- The moving half of a telescopic back strut: it carries a shoulder yoke, and slides and turns on a fixed post inside it.
- Datum: the tube's lower mouth, heights upward.
- Post: its top is at 273.5 with the tube down. A guide band on it, 26.6 mm across, runs in the tube from 253.5 to 268.5.
- A flanged bush, 28 mm outside and 16 long, is pressed into the mouth.
- Travel: 60 mm up, 30° each way.
- Collar, bore 30.3 mm, centred at 183.5. An M6 screw from the rear passes through into the post.
- Yoke, bore 30.3 mm and 32 high, held by an M5 bolt from side to side. Its centre is set from 281.5 to 401.5 in steps of 10.
- Load: 400 N down, 145 mm ahead of the axis. Rain and grit.
- Needed: 100 a year.

Rings of 30.3 mm and a band of 26.6 mm leave room for a standard drawn tube, 30 × 1.5 mm. It is sawn to 417.5 mm, so that the yoke is held over its full height even at the top setting. The forward load bends it with 400 × 0.145 = 58 N m. Over a section modulus of 912 mm³ that is 64 MPa, and about 71 at the stop screw's hole with the tube fully up. 6061-T6 carries that easily.

The mouth is bored to 28 H7 for the bush, which leaves 1 mm of wall there, and has a 0.4 mm lead-in. Thirteen 5.5 mm holes set the yoke's height. They go through from side to side, near the neutral axis of the forward bend. The lowest is above the post's end, so the yoke bolt never shortens the travel.

One 6.2 mm hole in the rear takes the stop screw. The tube is anodised inside as well, because the guide band rubs there.

CAD program (build123d, mm):

```python
"""Spine tube. Covers the post, mouth down. Its row of holes, above the post's end, sets the height of the back and leaves the whole lift.
Z runs up the tube and Y forward; the mouth lies at Z = -15.5."""

from build123d import *

BACK_SHORTER, BACK_LONGER = 40, 80  # the yoke is set so far below and above YOKE_Y, for wearers of 1.60 to 1.90 m
LENGTH_STEP = 10
PLAY = 0.2  # of the stop screw in its hole, on the diameter
LEAD_IN = 0.4
CLEAR = {3: 3.4, 4: 4.5, 5: 5.5, 6: 6.6, 8: 9.0}
SWAY_Z = -44
ROCKER_TOP = 22
TUBE_D, TUBE_WALL, SPINE_BUSH = 30, 1.5, (25, 28, 16, 35, 1.5)  # bush: bore, outside, length, flange and its thickness
LOAD_BUFFER, LOAD_WASHER = (25.4, 34, 4), (25, 35, 1)  # bore, outside, thickness; the washer is DIN 988
RING_Z = 168
LIFT_SCREW = 6
YOKE_Y = 306
YOKE_H = 32
DOWN = (Align.CENTER, Align.CENTER, Align.MAX)


def at_height(points, z, under=False):
    """Places on a face at height z that looks up, or down."""
    return [Pos(x, y, z) * Rot(180 * under, 0, 0) for x, y in points]


def drill(places, d, depth, lead_in=0.0):
    with Locations(*places):
        Cylinder(d / 2, depth, align=DOWN, mode=Mode.SUBTRACT)
        if lead_in:
            Cone(d / 2, d / 2 + lead_in, lead_in, align=DOWN, mode=Mode.SUBTRACT)


WASHER_Z = SWAY_Z + ROCKER_TOP + LOAD_BUFFER[2]
TUBE_FROM, TUBE_TO = WASHER_Z + LOAD_WASHER[2] + SPINE_BUSH[4], YOKE_Y + BACK_LONGER + YOKE_H / 2


def from_front(y, z=0, x=0):
    """A place on a face that looks forward, or backward where y is negative."""
    return Pos(x, y, z) * Rot(-90 if y > 0 else 90, 0, 0)


BACK_SETTINGS = range(-BACK_SHORTER, BACK_LONGER + 1, LENGTH_STEP)
TUBE_HOLES = [Pos(TUBE_D / 2, 0, YOKE_Y + k) * Rot(0, 90, 0) for k in BACK_SETTINGS]
TUBE_STOP_HOLE = from_front(-TUBE_D / 2, RING_Z)

with BuildPart() as tube:
    with BuildSketch(Plane.XY.offset(TUBE_FROM)):
        Circle(TUBE_D / 2)
        Circle(TUBE_D / 2 - TUBE_WALL, mode=Mode.SUBTRACT)
    extrude(amount=TUBE_TO - TUBE_FROM)
    drill(at_height([(0, 0)], TUBE_FROM, True), SPINE_BUSH[1], SPINE_BUSH[2], LEAD_IN)
    drill(TUBE_HOLES, CLEAR[5], TUBE_D)
    drill([TUBE_STOP_HOLE], LIFT_SCREW + PLAY, TUBE_D / 2)

result = tube.part
```
